- End stop for a rover's sprung front wheel: when the wheel drops to the end of its travel, a link lands on this piece inside a slotted arm. A wheel that hangs free is held by its springs just short of that.
- Datum: the link's pin in the arm; u points out of the slot, v up the arm.
- The slot is 13.4 mm wide, with its floor at u = -7.5. The piece is glued to that floor, and nothing else holds it.
- At full droop the link's flat edge runs through (2.2, 12.0) and (13.6, 23.3). The link is 12 mm wide.
- At the other end of travel a second link passes through (16, 23) and (5, 42); stay below that line.
- Load: about 160 N at the end of a drop, centred 18 mm from the pin along the link. Otherwise none.
- Rain, frost and dirt. 40 a year.

The link should land flat and softly, so the stop is a wedge of EPDM rubber, which stands weather and frost. All its shape lies in one plane, so it can be cut to outline from 12 mm sheet. That thickness matches the link and leaves 0.7 mm on each side in the slot.

The sloping face follows the link's edge at full droop, at 44.7°, from 10 to 26 mm along the link. Its middle is therefore at 18 mm, where the load acts. The face measures 16 × 12 mm, so 160 N presses with 0.8 MPa.

Behind the face the wedge runs up the slot to 42 mm above the pin, in the line of the push, and its long back lies on the slot's floor. It tapers to 2 mm there and so stays clear of the second link.

The push meets the floor at about 45°, so some 114 N of the 160 N tries to slide the wedge up the slot. The glue carries this over the back's 30 × 12 mm, at 0.3 MPa in shear. It must be a glue rated for EPDM, which many glues hardly hold.

CAD program (CadQuery, mm):

```python
"""Droop pad. A wedge that reaches up the arm's slot in the line of the link's push."""

import math
import cadquery as cq

SLOT_FLOOR = -7.5
LINK_W = 12
LINK_H = 14
UPPER_PIVOT, LOWER_PIVOT = cq.Vector(88, 261), cq.Vector(100, 207)
UPPER_L, UPPER_SLOPE, UPPER_RANGE = 78, 31, (-39, 147)
ARM_SPAN = 66
ARM_LEAN = 28
LOWER_BELLY = (60, -9)


def sin(angle):
    return math.sin(math.radians(angle))


def cos(angle):
    return math.cos(math.radians(angle))


def polar(radius, angle):
    return cq.Vector(radius * cos(angle), radius * sin(angle))


def linkage(slope):
    """Arm's top pivot, arm's lower pivot, lower link's slope and arm's lean, at a slope of the upper link."""
    top = UPPER_PIVOT + polar(UPPER_L, slope)
    reach = top - LOWER_PIVOT
    opening = math.acos((reach.Length**2 + LOWER_L**2 - ARM_SPAN**2) / (2 * reach.Length * LOWER_L))
    lower = math.degrees(math.atan2(reach.y, reach.x) - opening)
    knee = LOWER_PIVOT + polar(LOWER_L, lower)
    return top, knee, lower, math.degrees(math.atan2(knee.x - top.x, top.y - knee.y))


LOWER_L = (UPPER_PIVOT + polar(UPPER_L, UPPER_SLOPE) + polar(ARM_SPAN, ARM_LEAN - 90) - LOWER_PIVOT).Length
DROOP = linkage(UPPER_RANGE[0])
LOWER_KINK = math.degrees(math.atan2(-LOWER_BELLY[1], LOWER_L - LOWER_BELLY[0]))
DROOP_PAD_REACH, DROOP_PAD_TOP, DROOP_PAD_SLOPE = (10, 26), 42, DROOP[3] - DROOP[2] - LOWER_KINK  # from the knee pin
PAD_T = LINK_W

face = [
    (polar(reach, DROOP_PAD_SLOPE) + polar(LINK_H / 2, DROOP_PAD_SLOPE + 90)).toTuple()[:2]
    for reach in DROOP_PAD_REACH
]

result = (
    cq.Workplane("XY")
    .polyline([(SLOT_FLOOR, face[0][1]), *face, (SLOT_FLOOR + 2, DROOP_PAD_TOP), (SLOT_FLOOR, DROOP_PAD_TOP)])
    .close()
    .extrude(PAD_T)
)
```
